A welding torch's hose hangs from a small boom on a lifting column. Your part is the short upright that holds the boom above a 12 mm steel tray.

The boom is a 40 mm square tube of about 2 kg. Its underside must lie 150 mm above the tray, and it points 45° away from the tray's edges. The hook is 430 mm out from the upright's axis. Hose and balancer together weigh 6.4 kg, and a hose that catches on the work can pull down with another 300 N before anyone stops the machine. The hook should then move by no more than a few millimetres through the upright's bending. It works above an arc, indoors. 12 a year.

The caught hose is the load that counts: (300 + 63) x 0.43 = 156 N m, plus about 5 N m from the boom's own weight. I take a 40 x 40 x 4 mm S235 tube, sawn to 150 mm and welded at both ends.

The boom bends it over its corners, where the section modulus is about 4,400 mm³: 161,000 / 4,400 = 37 MPa. Bending of the upright lets the hook down by about 0.5 mm.

A square tube is equally stiff in every direction, so the boom's odd angle costs no stiffness. I keep the upright square to the tray and turn only the boom. Its 40 mm width then leaves two of the upright's corners just showing, which gives the weld a ledge. The part itself has no holes and no bevels.

CAD program (FreeCAD, mm):

```python
"""Boom post."""

import FreeCAD as App
import Part
from FreeCAD import Vector

TUBE_WALL = 4
BOOM = 40
BOOM_POST = 150


def centred(w, h, r, length):
    """A bar standing on XY, centred on Z, its upright edges rounded."""
    bar = Part.makeBox(w, h, length, Vector(-w / 2, -h / 2, 0))
    upright = [e for e in bar.Edges if e.BoundBox.ZLength > length / 2]
    return bar.makeFillet(r, upright)


def hollow_section(w, h, wall, length):
    """EN 10219 tube, its corners twice the wall."""
    outside = centred(w, h, 2 * wall, length)
    inside = centred(w - 2 * wall, h - 2 * wall, wall, length)
    return outside.cut(inside)


result = hollow_section(BOOM, BOOM, TUBE_WALL, BOOM_POST)
Part.show(result)
```
